- Holds the electronics of a mains-powered trainer inside a tube of 114 mm bore, and must slide out in one piece with them for service.
- Fixed only at its outer end, to a disc that closes the tube: two M5 screws, 40 mm apart, 14 mm below the tube's axis. Free depth behind that disc is 230 mm, of which leads need about 25.
- On one side the mains cord's gland, 16 mm across, reaches 10 mm into the bore, 47 mm behind the disc and 15 degrees below the level of the axis. The tray must slide past it.
- Circuit board: 76 x 160 mm, holes 66 x 150 mm, plugs up to 24 mm high.
- Power supply: 51 x 102 x 28 mm, holes 44 x 95 mm.
- Mains filter: 35 x 44 x 28 mm, two M3 screws 54 mm apart.
- Board and supply stand on pressed-in posts of 4.2 mm.
- Everything metallic must be earthed by an M4 lug.
- About 0.5 kg carried, with knocks in transport. 800 a year.

Three units must share a round tube, so the sheet lies near its axis, 8 mm above, where the bore is widest. The board goes on top and the supply and filter hang below, end to end: 102 + 44 mm fits the 200 mm length.

It is 3 mm S235, laser cut and bent, zinc plated so that the earth lug makes contact. The sheet is held at one end only. Two side lips, 16 mm deep, stiffen it against knocks, and the end is bent down 36 mm to meet the disc's screws. Lips and end flange stop 12 mm short of their shared corners, so the bends do not run into each other.

At 84 mm wide it leaves room for leads on both sides, and passes the gland with 4 mm to spare. Eight holes take the posts, two M3 threads the filter, and one hole beside the filter the earth screw.

The board's four post holes lie too near the lips to be cut with the others: their edges are 0.9 mm from where the bends begin, and a hole that is cut before bending needs about 6 mm, twice the sheet's thickness, to stay round enough for a pressed-in post. So these four are left out of the laser's cut and drilled to 4.2 mm after bending and before plating, from the upper face, where no lip is in the drill's way. A jig pinned in the supply's post holes sets their places. The model below is the finished tray, with all its holes.

The model, in build123d:

```python
"""Tray. y runs from the disc's inner face into the tube; z = 0 is the sheet's upper face, 8 above the tube's axis."""

import math
from build123d import *

LEFT, RIGHT = -1, 1
SIDES = (LEFT, RIGHT)
DOWN = (Align.CENTER, Align.CENTER, Align.MAX)
TRAY_T, TRAY_W, TRAY_L, TRAY_Z, TRAY_LIP, TRAY_FLANGE, TRAY_SCREWS = 3, 84, 200, 8, 16, 36, (40, -14)
MAIN_BOARD_AT = 113
MAIN_BOARD_HOLES = (66, 150)
SUPPLY_AT = 140
SUPPLY_HOLES = (44, 95)
FILTER_AT = (0, 47)
FILTER_HOLES = 54
EARTH_AT = (28, 16)


def corners(size, centre=(0, 0)):
    return [(centre[0] + x * size[0] / 2, centre[1] + y * size[1] / 2) for x in SIDES for y in SIDES]


def band(points, radii, thickness, plane=Plane.XY):
    """The section of a strip that is bent along points with those radii; its thickness lies to their left."""
    points = [Vector(p) for p in points]
    ways = [(b - a).normalized() for a, b in zip(points, points[1:])]
    lefts = [Vector(-way.Y, way.X) for way in ways]
    shifted = [points[0] + lefts[0] * thickness, *(p + (a + b) * (thickness / (1 + a.dot(b))) for p, a, b in zip(points[1:], lefts, lefts[1:])), points[-1] + lefts[-1] * thickness]
    other_radii = [r - thickness * math.copysign(1, a.cross(b).Z) for r, a, b in zip(radii, ways, ways[1:])]
    with BuildSketch(plane) as sketch:
        with BuildLine():
            FilletPolyline(*points, radius=radii)
            FilletPolyline(*shifted, radius=other_radii)
            Line(points[0], shifted[0])
            Line(points[-1], shifted[-1])
        make_face()
    return sketch.sketch


def drill(d, depth):
    Cylinder(d / 2, depth, align=DOWN, mode=Mode.SUBTRACT)


BOARD_POSTS, SUPPLY_POSTS = corners(MAIN_BOARD_HOLES, (0, MAIN_BOARD_AT)), corners(SUPPLY_HOLES, (0, SUPPLY_AT))  # the board's are drilled after bending, not laser cut
FILTER_SCREWS = [(FILTER_AT[0], FILTER_AT[1] + side * FILTER_HOLES / 2) for side in SIDES]

half, root = TRAY_W / 2, 4 * TRAY_T
with BuildPart() as tray:
    lips = band([(half, -TRAY_LIP), (half, 0), (-half, 0), (-half, -TRAY_LIP)], [2 * TRAY_T] * 2, TRAY_T, Plane.XZ.offset(-root))
    extrude(lips, amount=TRAY_L - root, dir=(0, 1, 0))
    extrude(band([(root, 0), (0, 0), (0, -TRAY_FLANGE)], [2 * TRAY_T], TRAY_T, Plane.YZ), amount=half - root, both=True)
    for d, places in ((4.2, BOARD_POSTS + SUPPLY_POSTS), (3, FILTER_SCREWS), (4.5, [EARTH_AT])):
        with Locations(*places):
            drill(d, TRAY_T)
    with Locations(*[Pos(side * TRAY_SCREWS[0] / 2, 0, TRAY_SCREWS[1] - TRAY_Z) * Rot(X=90) for side in SIDES]):
        drill(5.5, TRAY_T)

result = tray.part
```
